A robot's wrist joint is locked by a spring-thrown pin. Needed is the catch on the motor shaft that the pin engages.

- 6,000 a year, at low cost.
- Shaft diameter 15 mm; the catch is free to turn on it.
- Two friction plates, 21 mm across, grip it and slip at 0.36 Nm.
- Pin axis 24.5 mm from the shaft's axis. The 4 mm stem crosses the catch's plane even when the pin is lifted; the 9 mm collar above it, in one piece with it, drops to catch.
- 2.5 mm of height between the pin's guide and the lifted collar, with running clearance on both sides.
- Shaft speed 3,030 rpm, both directions.
- Gear ratio 101; the wrist may turn no more than 1.5° before it is held.
- No lasting bend after a stop from full speed.

The 1.5° limit sets the number of arms. Two would let the wrist turn 180 / 101 = 1.8°; three catch it within 120 / 101 = 1.2°.

The plates slip, so an arm has to absorb only the star's own energy, about 0.03 J. The arms taper to 2 mm at the tip, with slightly bowed flanks that spread the bending. I estimate 890 MPa at most. Plain C45 hardened to about 45 HRC yields near 1,200 MPa, so no alloy steel is needed, which helps the cost. Corners of 4 mm radius join the arms to a 21 mm hub, as wide as the friction plates.

The arms end 22.1 mm from the axis. They pass the stem by 0.4 mm, yet lie 2.1 mm under the collar's edge. The 15.2 mm bore runs freely on the shaft. The 1.5 mm sheet leaves 0.5 mm of air on each side, and the outline is stamped in one piece.

CAD program (build123d, mm):

```python
"""Small brake star."""

import math
from types import SimpleNamespace as Sizes
from build123d import *

UPPER_OFFSET = 135.85  # upper tube beside axis 1
WRIST_STEP = 94.65  # from one wrist crossing to the next
SKIN = {
    "name": ("Large", "Small"),
    "r": (58, 37.5),  # housing
    "out": (67.5, 47.3),  # origin to the output flange's face
    "pair": (UPPER_OFFSET, WRIST_STEP),  # origin to origin of two coupled modules
    "blend": (9, 8),  # between barrel and port
    "seam": (5.8, 5),  # groove of the flat ring; between its two lands a spanner reaches the coupling screws
    "rim": (35, 23.5),  # slanted rim, on the axis
    "top": (62, 57.5),  # cap, on the axis
    "lean": (5, 0),  # of the cap's top
    "taper": (3, 2),  # of the cap's skirt
    "edge": (11, 9),  # round edge of the cap
    "panel": ((150, 169), (135, 163)), "line": (0.7, 1),  # on its skirt, in degrees
    "m": (4, 3),  # thread of coupling and gear screws
    "ring": (51, 32),  # their circle
    "holes": (12, 8),
}
INSIDE = {
    "wall": (2.6, 2.3), "web": (3.5, 3), "floor": (7, 5.5), "rib": (2.5, 2),
    "ribs": ((45, 105, 135, 165), (55, 90, 135, 180)),  # to each side of the port; none ends on the wall where the port's core cuts into it
    "sleeve": (45.5, 27.5), "sleeve_top": (10, 7),  # round the stator
    "pilot": (45, 27), "pilot_h": (2, 1.5), "bayonet": (9, 11),  # coupling: spigot, and the twist that seats it
    "spare": ((5, 11), ()),  # port threads that a coupling leaves empty
    "eye": (9.4, 6.7), "barred": (4, 6),  # of a keyhole; the one that the alignment screw crosses
    "lands": ((1.2, 1.4), (1, 1.4)), "free_bore": (110, 70),  # seam: widths of the lands on flange and housing; the flat ring as sold
    "flange": (12, 9), "flange_hub": (42, 24.8), "grease": (31, 16),  # output flange
    "gear": (55, 35), "gear_h": (22, 15), "gear_phase": (0, 22.5),  # strain wave gear: fixed ring
    "race": (45.5, 27.5), "roller": (2.8, 2.2),  # its crossed rollers
    "spline": (42.5, 25), "spline_h": (12, 8.5), "spline_pilot": (33, 19),  # its rigid ring
    "spline_ring": (38.5, 22), "spline_holes": (16, 8), "mesh": (31.75, 17.8), "cam_h": (11, 7),
    "journal": (15, 8.5), "bearing": (21, 13), "bearing_h": (7, 5),  # motor shaft and its bearings
    "seal": (18.5, 11.5), "nose_seal": (16, 8), "seal_h": (4, 3),
    "cam_seat": (14, 7), "flat": (1.2, 0.6), "nose": (12.5, 6), "tail": (12.5, 7.5), "bore": (10, 5),
    "tail_flat": (0.9, 0.7),  # drives both friction plates
    "tube": (9, 4.5), "tube_bore": (7, 3), "neck": (8.5, 4.25), "bush_bore": (5, 2),  # wire tube; its neck carries the output encoder
    "anchor": ((-5, -20), (-5, -11)), "slack": ((-11, -1, 19), (-8, 2, 13)),  # before the output flange: the wires' tie; x, y, r of their loose turn
    "stator": (42.5, 25), "stack": (13, 8), "overhang": (5.5, 4), "yoke": (2.2, 1.6),  # frameless motor
    "air": (31.5, 17.5), "rotor": (25.5, 13),
    "carrier": (53.5, 33.4), "carrier_h": (4, 3),  # rear bearing carrier; the board has its radius
    "notch": ((46, 26), (27, 18)),  # wire way past carrier and board: where it starts, its width
    # Wave springs: bore, outside, sheet, fitted height, free height, newtons. Three nested ones press the clutch, which slips at
    # 1.9 or 0.36 N m: it holds the joint's peak torque, and gives way before a joint that is forced back overloads its gear.
    "preload": ((35, 41.6, 0.5, 2, 4, 75), (21.4, 25.6, 0.3, 1.4, 2.7, 30)),
    "clutch": ((25.3, 35, 0.3, 1, 3.2, 61), (15.2, 22, 0.15, 0.7, 2.4, 19)), "shim": (17.5, 10.5),
    # An arm of the star takes a stop from full speed as a spring, and its bowed flanks stress it evenly: 0.16 or 0.03 J give 1130 or
    # 890 MPa at most, in steel that yields at 1500 or 1200. Before an arm meets the pin, the joint can turn 1.8 or 1.2 degrees.
    "arms": (2, 3), "arm": (9, 6), "arm_bow": (1.7, 0.5), "arm_root": (12, 4),  # width at the axis, rise of a flank, fillet
    "star_steel": ("alloy steel 42CrMo4", "steel C45"), "star_hrc": (50, 45),
    "pin": (39, 24.5), "pin_at": (100, 135), "brake_plug": ((-1, 14), (-6, 14)),  # brake pin, and its plug from there
    "pillar": (49.5, 30), "pillars": ((45, 135, 225, 315), (55, 180, 305)),
    "disc": (32, 15), "head_at": (180, -110), "magnet": (14, 9.5), "reader_at": (-90, 85),  # encoders
    "screws": ((12, 30, 16), (10, 20, 12)),  # lengths: coupling, gear, flange
    "rated": (108, 11), "peak": (150, 28),  # rated: the gear's limit on mean torque; the motors would give 113 and 18
    "amps": (10, 2), "gauge": ("AWG16", "AWG22"),  # at 0.156 N m an ampere (rms) and 80% in the gear, the rated torque takes 8.6 or 0.9 A
    "plugs": ({"axis +": (39, -3.5, 0), "axis -": (39, 3.5, 0), "port +": (39, -10.5, 0), "port -": (39, 10.5, 0),
               "motor": (38, -21, 0), "axis data": (33, 21, 90), "port data": (41, 21, 90)},
              {"axis power": (21, 4.7, 270), "port power": (21, -4.7, 90), "motor": (19.5, 14.4, 0),
               "axis data": (16.5, -14, 90), "port data": (24, -14, 90)}),  # on the board: x, y, turn
}
PORT_EASE = 0.4  # the port is this much slimmer than the barrel
GAP = 0.5  # between what turns and what stands
PLATE = 4.2  # bright rim of an output flange
SEAM = Sizes(sunk=1.4, rim=0.7, play=0.1, band=1)  # both lands lie so deep; the flange's is a rim; play to each side of the rings
STAR = Sizes(t=1.5, tip=2, lift=3, shim=1, springs=3, clear=0.4)
BRAKE = Sizes(pin=2, stroke=2.5, stem=6.5, play=0.05, collar=4.5, collar_h=2.5, free=16, coil=2.5, wire=0.3, hole=6.4,
              side=11, high=20, foot=20, foot_h=2.5, screws=7.8, core=6, knob=4.5, knob_z=24, knob_h=2.5, relief=(8, 1.5))
POST = Sizes(d=2, af=4, high=10, stud=3, thread=4.5, boss=2.6, boss_h=4, hole=5)  # two carry the solenoid, clear of the board
PILLARS = (12, 15, 8)  # carrier to board, to cover plate, to cap
BOARD_T, COVER_T = 1.6, 1.5
HEAD = Sizes(over=3.5, deep=14.5, wide=22, high=16.4, screw=(10, 8), slot=1.6)  # read head of the motor encoder
DISC = Sizes(hub=3, foot=0.9, hub_h=5, t=0.6)
READER = Sizes(over=4, deep=14, wide=16, t=3, screw=(10, 5.5), air=0.6, ring_h=4, guide=2, set_screw=5)  # output encoder
BUSH = Sizes(bore=2.3, neck=3.5, barb=3.8, barb_h=0.8, brim=2, brim_h=1.2, high=4, plug=5, slit=0.8, flare=1.6)
COVER = Sizes(ear=3.9, round=27, chord=12, scoop=22, throat=6, tongue=(33, 42, 3.5),  # tongue: from, to, width
              window=((13, 14), (10, 8)))  # from the axis, diameter


def polar(r, degrees, z=0):
    return r * math.cos(math.radians(degrees)), r * math.sin(math.radians(degrees)), z


def module_sizes(k):
    """One column of the tables, with the levels that follow from it, from the output up to the cap."""
    m = Sizes(**{key: both[k] for key, both in (SKIN | INSIDE).items()}, window=COVER.window[k])
    m.port = m.pair - m.out
    m.end = -m.out + PLATE + m.seam  # the housing's shoulder at the seam
    m.land, m.land_z = m.r - SEAM.sunk, m.end - m.lands[1]
    m.spline_z = -m.out + m.flange
    m.cam_z = m.spline_z + 2
    m.seat = m.spline_z + m.spline_h + m.gear_h  # the gear's seat in the housing
    m.front = m.seat + 2 - m.bearing_h  # front bearing
    m.seal_z = m.front - GAP - m.seal_h
    m.nose_z = m.spline_z - 1.5 - m.seal_h
    m.stack_z = m.seat + m.web + 1 + m.overhang
    m.deck = m.sleeve_top + m.carrier_h
    m.rear = m.deck + GAP - m.preload[3] - m.bearing_h  # rear bearing
    m.star_z = m.deck + STAR.lift
    m.boss_z = m.star_z - GAP  # the brake pin's collar lands here
    m.clutch_z = m.star_z - STAR.shim
    m.wave_z = m.star_z + STAR.t + STAR.shim
    m.clip_z = m.wave_z + (STAR.springs - 1) * m.clutch[2] + m.clutch[3] + STAR.shim
    m.board = m.deck + PILLARS[0]
    m.parts = m.board + BOARD_T
    m.disc_z = m.parts + DISC.foot + DISC.hub_h
    m.cover = m.parts + PILLARS[1]
    m.ring_z = m.cover - READER.t - READER.air - READER.ring_h
    m.tube_top = m.cover - BUSH.barb_h - GAP
    m.cap_seat = m.cover + COVER_T + PILLARS[2]
    m.plug_z = m.r - PORT_EASE - 0.2  # spot face of the plug screw on the port
    m.sunk = -m.out - m.pilot_h + m.m + 0.2  # under the heads of the flange screws
    m.shoulder = m.journal + 0.3 * (m.bearing - m.journal)  # a bearing's inner ring
    m.port_holes = [(i + 0.5) * 360 / m.holes for i in range(m.holes)]
    m.keyholes = [a for i, a in enumerate(m.port_holes) if i not in m.spare]
    m.gear_holes = [m.gear_phase + i * 360 / m.holes for i in range(m.holes)]
    grease_at = m.keyholes[m.barred] + m.bayonet / 2
    m.flange_holes = [(grease_at + (i + 0.5) * 360 / m.spline_holes) % 360 for i in range(m.spline_holes)]
    m.at_brake = Rot(0, 0, m.pin_at) * Pos(m.pin, 0, m.deck + POST.boss_h + POST.high)
    m.at_head = Rot(0, 0, m.head_at) * Pos(m.disc - HEAD.over, 0, m.parts)
    m.at_reader = Rot(0, 0, m.reader_at) * Pos(m.magnet - READER.over, 0, m.cover)
    beside = {"brake": (m.at_brake * Pos(*m.brake_plug), m.pin_at), "motor encoder": (m.at_head * Pos(7, -18), m.head_at),
              "output encoder": (Pos(polar(max(m.disc + 5, 28), m.reader_at)), m.reader_at + 90)}
    m.plugs |= {key: (round(at.position.X, 1), round(at.position.Y, 1), turn) for key, (at, turn) in beside.items()}
    return m


LARGE, SMALL = module_sizes(0), module_sizes(1)
BRAKE.spring = LARGE.at_brake.position.Z - LARGE.boss_z - BRAKE.stroke - BRAKE.collar_h  # with the pin drawn in
CUT = Mode.SUBTRACT
m = SMALL

tip = m.pin - BRAKE.pin - STAR.clear
with BuildSketch() as arm:
    with BuildLine():
        SagittaArc((0, m.arm / 2), (tip, STAR.tip / 2), m.arm_bow)
        mirror(about=Plane.XZ)
        for x, wide in ((0, m.arm), (tip, STAR.tip)):
            Line((x, -wide / 2), (x, wide / 2))
    make_face()
with BuildPart() as part:
    with BuildSketch() as outline:
        Circle(m.shim)
        with PolarLocations(0, m.arms):
            add(arm.sketch)
        fillet([v for v in outline.vertices() if Vector(v).length < tip], m.arm_root)
        fillet([v for v in outline.vertices() if Vector(v).length > tip], 0.5)
        Circle(m.tail + 0.1, mode=CUT)
    extrude(amount=STAR.t)

result = part.part
```
